On top of our camera drone we want two small shelves for strapping on packs. Design one; both are the same. It stands on four round spacers, 6 mm across and 5 mm high, at the corners of a 53 x 54 mm rectangle centred on the shelf. M3 screws come down through them into the craft. Below the shelf, two screw ends rise 4 mm from the craft's top plate, 13.5 mm inboard of the shelf's centre and 16.5 mm to either side.

The load is a pack of up to 1.25 kg, which a hard landing turns into 37 N. Packs differ in length, so the crew wants a choice of strap positions. Straps must pass under the shelf without touching the craft's top plate. Every gram shortens the flight. It will be out in sun and dust. Yearly need: 1,200.

A flat plate is enough, so I rout it from 1.2 mm phenolic laminate, which needs no mould. Over the 54 mm span, with a waist 49 mm wide, 37 N in the middle would bend it by some 2.4 mm. So in a hard landing it comes to rest on the screw ends, 1 mm below. I accept that, to save weight.

The outline is 59 x 100 mm. It reaches past the screws lengthwise, so that long packs lie steady. Six slots, 2.4 mm wide, stand in two rows 43 mm apart, three to a row at 35 mm pitch, which gives the straps their choice of place. The slots' ends bend inward.

Two windows, 28 mm long and up to 8 mm wide, and a waisted outline save weight away from the screws. The screw holes are 3.2 mm, and four spare 2 mm holes lie near the ends. Routed corners have a 1.2 mm radius.

CAD program (CadQuery, mm):

```python
"""Battery plate."""

import cadquery as cq

CLEAR = {2.5: 2.7, 3: 3.2, 4: 4.2}  # close clearance holes
CORNER_R = 1.2  # of routed outlines
TIE_HOLE_D = 2
SHELF_T = 1.2
SHELF_PITCH = (53, 54)
SHELF_OUTLINE = [(27, 0), (27, 10), (24.5, 13), (24.5, 17), (29.5, 22), (29.5, 44), (22, 50), (16, 50), (11, 45.5)]
SHELF_SLOT_X, SHELF_SLOT_PITCH, SHELF_WINDOW_Y = 21.5, 35, 35.5
SHELF_WINDOW = [(14, 1.5), (11, 4), (5.5, 4), (4, 2)]
SHELF_SPARE_Y = 42
STRAP_SLOT_W = 2.4
STRAP_SLOT = [(0, 6), (-3, 10)]  # half of its centre line


def four_quarters(quarter):
    """An outline from its first quarter, anticlockwise."""
    quarter = [p for p in quarter if p[1]]
    upper = quarter + [(-x, y) for x, y in quarter[::-1]]
    return upper + [(x, -y) for x, y in upper[::-1]]


def four(x, y):
    return [(x, y), (-x, y), (-x, -y), (x, -y)]


def rounded(points, radius=CORNER_R):
    return cq.Workplane("XY").polyline(points).close().extrude(SHELF_T).edges("|Z").fillet(radius)


def strap_slot():
    points = [(x, -y) for x, y in STRAP_SLOT[::-1]] + STRAP_SLOT
    centre_line = cq.Wire.makePolygon([(x, y, 0) for x, y in points]).fillet(STRAP_SLOT_W)
    return cq.Workplane("XY").newObject(centre_line.offset2D(STRAP_SLOT_W / 2)).toPending().extrude(SHELF_T)


SHELF_HOLES = four(SHELF_PITCH[0] / 2, SHELF_PITCH[1] / 2)

plate = rounded(four_quarters(SHELF_OUTLINE))

window = rounded(four_quarters(SHELF_WINDOW))
for y in (SHELF_WINDOW_Y, -SHELF_WINDOW_Y):
    plate = plate.cut(window.translate((0, y, 0)))

slot = strap_slot()
for k in (-1, 0, 1):
    right = slot.translate((SHELF_SLOT_X, k * SHELF_SLOT_PITCH, 0))
    plate = plate.cut(right).cut(right.rotate((0, 0, 0), (0, 0, 1), 180))

plate = (
    plate.faces(">Z")
    .workplane(origin=(0, 0, 0))
    .pushPoints(SHELF_HOLES)
    .hole(CLEAR[3])
    .faces(">Z")
    .workplane(origin=(0, 0, 0))
    .pushPoints(four(SHELF_PITCH[0] / 2, SHELF_SPARE_Y))
    .hole(TIE_HOLE_D)
)

result = plate
```
